A steel clamp jaw grips the metal case of an ultrasonic converter. Give its end a soft cover, so that it neither scratches the case nor slips, and can't be pulled off in use.

Positions are along the jaw from its pivot. From 52 mm on, the jaw is a bar 5.4 mm thick and 5.5 mm high, with sharp edges. Its straight part runs to 78 mm, where it turns inward by 42 degrees, with a centre-line radius of 7 mm, and goes on for 21 mm. The case touches it between 59 and 63 mm on the straight part, and again 15 to 19 mm past the bend. With the jaw at its widest, the bare steel leaves room for a radius of 47.5 mm; the largest case has 44.5 mm. Each jaw presses with about 90 N. The cover is wiped with detergent and 70% ethanol. One jaw per unit has it: 1,000 a year.

The bend would make a separate sleeve hard to push on and easy to lose. Soft PVC is therefore moulded straight over the jaw, which stands in the mould as an insert. The plastic follows the bend and closes over the tip, so it can't slide up the jaw or turn on it.

That alone would not hold it against a pull toward the tip: the steel under it is a plain bar, soft PVC doesn't bond to bare steel, and it stretches enough to come off round the bend. So the PVC also fills a 3 mm hole through the jaw's 5.5 mm height, parallel to the pivot and 68 mm from it. This plug would have to shear at both ends, 2 × 7.1 mm², which at about 5 MPa for soft PVC takes some 70 N. The hole opens above and below, clear of the faces that touch the case. It is asked of the jaw's designer, in the middle of the 5.4 mm thickness. The 1.2 mm of steel left on each side is stressed to about 110 MPa with the whole 90 N near the tip, far below the yield of the jaw's 17-4PH steel.

The cover starts 55 mm from the pivot. That is 4 mm before the first place where the case can touch, and past the end of the jaw's taper, so the mould closes on a plain bar. It runs on round the bend and over the end.

The wall is 1.2 mm all round. Of the 3 mm between the widest jaw and the largest case, 1.8 mm is left. Outside, the cover measures 7.8 × 7.9 mm.

The long outer edges and those at the tip are rounded to 1.6 mm, which still leaves about 1 mm of PVC over the steel's sharp corners. The mouth stays square, where the mould shuts off against the jaw.

The part in build123d (millimetres):

```python
"""Jaw sleeve."""

from math import cos, radians, sin
from build123d import *

HEAD_FRONT = 21.5
PIVOT_HOLE = 4.1
JAW_IN, JAW_OUT, JAW_KNEE, JAW_TIP, JAW_BEND, JAW_ROOT_T, JAW_T = 1.6, 7, 78, 21, 42, 10.4, 5.5
HUB_R, HUB_T, SEAT_L = 6, 2.7, 14
FORK_R = 16
SLEEVE_FROM = 55
SLEEVE_T = 1.2
PLUG_AT, PLUG_D = 68, 3  # the PVC fills a cross hole in the jaw
WIRE = 0.8
COIL_R = 3.3


def polar(r, angle):
    return Vector(r * cos(radians(angle)), r * sin(radians(angle)))


def jaw_outline(start, grow):
    """A jaw seen along its pivot: straight to the knee, then bent in."""
    y = (JAW_IN + JAW_OUT) / 2
    knee = Vector(JAW_KNEE, y)
    with BuildSketch() as outline:
        with BuildLine():
            FilletPolyline((start, y), knee, knee + polar(JAW_TIP + grow, -JAW_BEND), radius=7)
        trace(line_width=JAW_OUT - JAW_IN + 2 * grow)
    return outline.sketch


def jaw(side_view, reamed):
    """A jaw along x with its back toward +y; its hub lies above the spring, the other jaw's below."""
    with BuildPart() as body:
        extrude(jaw_outline(0, 0), amount=FORK_R + 1, both=True)
        with BuildSketch(Plane.XZ):
            add(side_view)
        extrude(amount=30, both=True, mode=Mode.INTERSECT)
        with BuildSketch():  # room for the other hub, and the seat of the spring's leg
            Circle(HUB_R + 0.5)
            Polygon((0, 0), (SEAT_L + 4, 0), (SEAT_L, COIL_R + WIRE / 2), (0, COIL_R + WIRE / 2), align=None)
            Rectangle(2 * HUB_R, 3 * JAW_OUT)
        extrude(amount=JAW_ROOT_T / 2, both=True, mode=Mode.SUBTRACT)
        with BuildSketch(Plane.XY.offset(JAW_ROOT_T / 2)):
            Circle(HUB_R)
            Polygon((0, 0), (HUB_R, 0), (HUB_R + 2, COIL_R + WIRE / 2), (HUB_R + 2, JAW_OUT), (HUB_R, JAW_OUT), (0, HUB_R), align=None)
        extrude(amount=-HUB_T)
        if reamed:
            Hole(PIVOT_HOLE / 2)
    return body.part


def make_single_jaw(reamed=True):
    with BuildSketch() as side_view:
        Polygon((0, 0), (100, 0), (100, JAW_T / 2), (SLEEVE_FROM - 3, JAW_T / 2), (HEAD_FRONT + 3, JAW_ROOT_T / 2), (0, JAW_ROOT_T / 2), align=None)
        mirror(about=Plane.XZ)
    return jaw(side_view.sketch, reamed)


with BuildPart() as sleeve:
    extrude(jaw_outline(SLEEVE_FROM, SLEEVE_T), amount=JAW_T / 2 + SLEEVE_T, both=True)
    mouth = sleeve.faces().sort_by(Axis.X)[0]
    fillet(sleeve.edges().filter_by(lambda e: e not in mouth.edges() and (e.center().Z > 1 or e.center().Z < -1 or e.center().X > JAW_KNEE + 8)), 1.6)
    add(make_single_jaw(), mode=Mode.SUBTRACT)
    with Locations((PLUG_AT, (JAW_IN + JAW_OUT) / 2)):  # locks the sleeve against a pull toward the tip
        Cylinder(PLUG_D / 2, JAW_T + SLEEVE_T)  # its ends run into the walls

result = sleeve.part
```
